We need the soft part that a gloved palm presses on while working hand shears all day. Positions are from the handle pivot, x forward and y outward.

It lies on a hard polypropylene sleeve and must never peel off. The sleeve's back is at y = 17.2 at x = -64, falling to 16.4 at x = -160. The sleeve's visible edge runs at about y = 14 from x = -162 forward, then climbs the rear of a front guard to about (-72, 31). The guard has an 11 mm hole, open outward from the sleeve's back, y = 17.1 at x = -76.2.

Three windows, each 5.6 mm long, cross the sleeve's back, centred at x = -126.5, -138.5 and -150.5. Steel barbs 0.4 mm high come up into them from below, after your part is in place.

The palm pushes with up to 300 N around x = -120, and forward against the guard. Sweat, oil and rain reach it. Quantity: 200,000 a year.

A pad that must cushion and never peel is best moulded straight onto its sleeve. I choose a thermoplastic elastomer of a grade that bonds to polypropylene. The seam is a definite edge with 1.5° of draft, so the second mould can shut on it.

Under the palm the pad is 3 to 5 mm thick, and around x = -110 it swells to fill the hand. Its outside is rounded across the hand. At the front it rises to form the rear of the guard, about 11 mm above the grip just behind it, so that the hand meets soft material when it slides forward.

The elastomer also fills the 11 mm hole in the guard, which keys it there. It fills the three windows flush with the sleeve's pocket. The barbs then sink into soft material, and no hollow is left under the palm.

CAD program (CadQuery, mm):

```python
"""Palm pad."""

from math import cos, hypot, pi, radians, sin, tan
import cadquery as cq

TAIL_Y = 13.5  # the tail screw, which joins the steel handle to its blade, is so far out from the handle pivot
HANDLE_ARM = 31.5  # and so far behind it
BACK_R = 4.6
OUTER_HALF = 7.3  # half width over the walls
BACK_ANGLE, BACK_OUT, BACK_END = 15, 10.5, 7  # the back's slope, and its end, out from and ahead of the tail screw
SHANK_Y = 16.2
KINK_R = 15
SHANK_TAPER = 0.5
BARBS_X = (-124, -136, -148)
BARB_L = 5
PALM_ROWS = [(-72.3, 1.5, -64.6, 18, 9), (-73, 1.3, -65, 22.5, 9.2), (-74, 1.3, -67, 28.4, 9.3), (-75.2, 1.4, -70.3, 31.4, 9.3), (-76.5, 1.6, -73.3, 30.4, 9.3), (-78.5, 2, -76.5, 25.7, 9.3),
             (-81.5, 2.7, -80.5, 21.3, 9.2), (-87, 3.8, -87, 20.3, 9.2), (-97, 5.3, -97, 21.2, 9.1), (-110, 6.4, -110, 21.9, 9), (-125, 6.1, -125, 21.1, 8.8), (-139, 5.4, -139, 20.1, 8.7),
             (-150, 5.3, -150, 20.1, 8.7), (-157, 5.3, -157, 21.1, 8.7), (-161.5, 5.8, -161.5, 22.8, 8.3), (-164.2, 7.4, -164.2, 21.6, 6.9), (-165.8, 9.9, -165.8, 19.1, 4.6), (-166.5, 13, -166.5, 16, 1.5)]
ROUND_SIDE, FULL_SIDE = 2.2, 4.5  # powers of the section's oval, toward the hand and toward the other grip
PALM_SEAM = [(-162.4, 40, 0), (-162.4, 13.9, 7), (-138, 13.7, 300), (-112, 14.9, 200), (-76.3, 11.6, 11), (-69.6, 40, 0)]  # corners: x, y, radius
SEAM_DRAFT, UNDER_PAD = 1.5, 1.1  # the seam's draft, and the sleeve's wall under the pad
KEY_AT, KEY_D = (-76.2, 14.5), 11  # cores out the palm grip's guard and keys its pad
POCKET_END, GRIP_TIGHT = -161, 0.1  # the pocket is so much smaller than the shank on each side
WINDOW_PLAY, WINDOW_DEEP = 0.3, 0.6  # the barbs snap into windows of the sleeve, and sink into the soft pad that fills them


def polar(r, angle):
    return cq.Vector(r * cos(radians(angle)), r * sin(radians(angle)))


HANDLE_TAIL = cq.Vector(-HANDLE_ARM, TAIL_Y)
BACK_TIP = HANDLE_TAIL + polar(BACK_END, BACK_ANGLE) + polar(BACK_OUT, BACK_ANGLE + 90)
KINK = BACK_TIP - polar((BACK_TIP.y - SHANK_Y) / sin(radians(BACK_ANGLE)), BACK_ANGLE)
KINK_RUN = KINK_R * tan(radians(BACK_ANGLE / 2))
SHANK_X = KINK.x - KINK_RUN  # where the tapered shank begins


def outline(corners, z):
    """The drafted seam at height z, round corners of (x, y, radius); its two ends are sharp."""
    grow = z * tan(radians(SEAM_DRAFT))
    points = [cq.Vector(x, y) for x, y, _ in corners]
    ways = [(b - a).normalized() for a, b in zip(points, points[1:])]
    outs = [cq.Vector(way.y, -way.x) * grow for way in ways]
    first, last = points[0] + outs[0], points[-1] + outs[-1]
    wire = cq.Workplane("XY", origin=(0, 0, z)).moveTo(first.x, first.y)
    for i in range(1, len(points) - 1):
        reach = corners[i][2] * tan(ways[i - 1].getAngle(ways[i]) / 2)
        start = points[i] - ways[i - 1] * reach + outs[i - 1]
        end = points[i] + ways[i] * reach + outs[i]
        wire = wire.lineTo(start.x, start.y).tangentArcPoint((end.x, end.y), relative=False)
    return wire.lineTo(last.x, last.y).close().val()


def between(rows):
    """The rows, with two more on a smooth curve between each pair."""
    ends = [[2 * a - b for a, b in zip(rows[0], rows[1])], *rows, [2 * a - b for a, b in zip(rows[-1], rows[-2])]]
    blend = lambda a, b, c, d, t: b + t * (c - a + t * (2 * a - 5 * b + 4 * c - d + t * (3 * (b - c) + d - a))) / 2
    return [[blend(*v, k / 3) for v in zip(*ends[i:i + 4])] for i in range(len(rows) - 1) for k in range(3)] + [rows[-1]]


def shank_back(x):
    return SHANK_Y - (SHANK_X - x) * tan(radians(SHANK_TAPER))


def grip_body(rows):
    """The upper half of a grip's outer form: full on its inner side, round toward the hand."""
    x0, y0, x1, y1, half = rows[0]
    sections = []
    for x0, y0, x1, y1, half in between([(x0 + 1.5, y0, x1 + 1.5, y1 - 2, half - 0.5), *rows]):
        inner, across = cq.Vector(x0, y0), cq.Vector(x1 - x0, y1 - y0)
        widest = 9 / hypot(across.Length, 11)
        points = []
        for k in range(16):
            c, s = cos((k + 9.5) * pi / 8), sin((k + 9.5) * pi / 8)
            power, reach = (ROUND_SIDE, 1 - widest) if c > 0 else (FULL_SIDE, widest)
            r = (abs(c) ** power + abs(s) ** power) ** (-1 / power)
            points.append(inner + across * (widest + reach * r * c) + cq.Vector(0, 0, half * r * s))
        way = (points[1] - points[-1]) * 0.5
        edge = cq.Edge.makeSpline(points + points[:1], tangents=[way, way], parameters=list(range(17)), scale=False)
        sections.append(cq.Wire.assembleEdges([edge]))
    lower_half = cq.Workplane("XY").rect(400, 100).extrude(-20)
    return cq.Workplane(obj=cq.Solid.makeLoft(sections)).cut(lower_half)


def pocket(grow=0, depth=45):
    """The room for the tapered shank, which grips it all round; grown, the sleeve under the pad."""
    inset = GRIP_TIGHT - grow
    length = SHANK_X - POCKET_END
    front, rear = [
        cq.Sketch().rect(depth - 2 * i, 2 * (OUTER_HALF - i)).vertices().fillet(BACK_R - i)
        for i in (inset, inset + length * tan(radians(SHANK_TAPER)))
    ]
    plane = cq.Plane(origin=(SHANK_X, SHANK_Y - depth / 2, 0), xDir=(0, 1, 0), normal=(-1, 0, 0))
    return cq.Workplane(plane).placeSketch(front, rear.moved(cq.Location((0, 0, length)))).loft()


def key():
    """The tapered hole in the palm grip's guard, begun below the sleeve's back, where pad_room() cuts it off."""
    return (
        cq.Workplane("ZX", origin=(*KEY_AT, 0))
        .circle(KEY_D / 2)
        .workplane(offset=20)
        .circle(KEY_D / 2 + 20 * tan(radians(1)))
        .loft()
    )


def window(x):
    """A notch across the sleeve's back that catches a barb. The pad fills it flush with the pocket."""
    length, width = BARB_L + 2 * WINDOW_PLAY, 4
    flare = 2 * OUTER_HALF * tan(radians(SEAM_DRAFT))
    return (
        cq.Workplane("XY", origin=(x - BARB_L / 2, shank_back(x) - WINDOW_DEEP + width / 2, 0))
        .rect(length, width)
        .workplane(offset=OUTER_HALF)
        .rect(length + flare, width + flare)
        .loft()
        .cut(pocket())
    )


def pad_room():
    """Where the soft pad may lie: beyond its seam and outside the sleeve round the shank."""
    seam = cq.Solid.makeLoft([outline(PALM_SEAM, 0), outline(PALM_SEAM, 10)], True)
    room = cq.Workplane(obj=seam).union(key()).cut(pocket(UNDER_PAD))
    for x in BARBS_X:
        room = room.union(window(x))
    return room


pad = grip_body(PALM_ROWS).intersect(pad_room())

result = pad.mirror("XY", union=True)
```
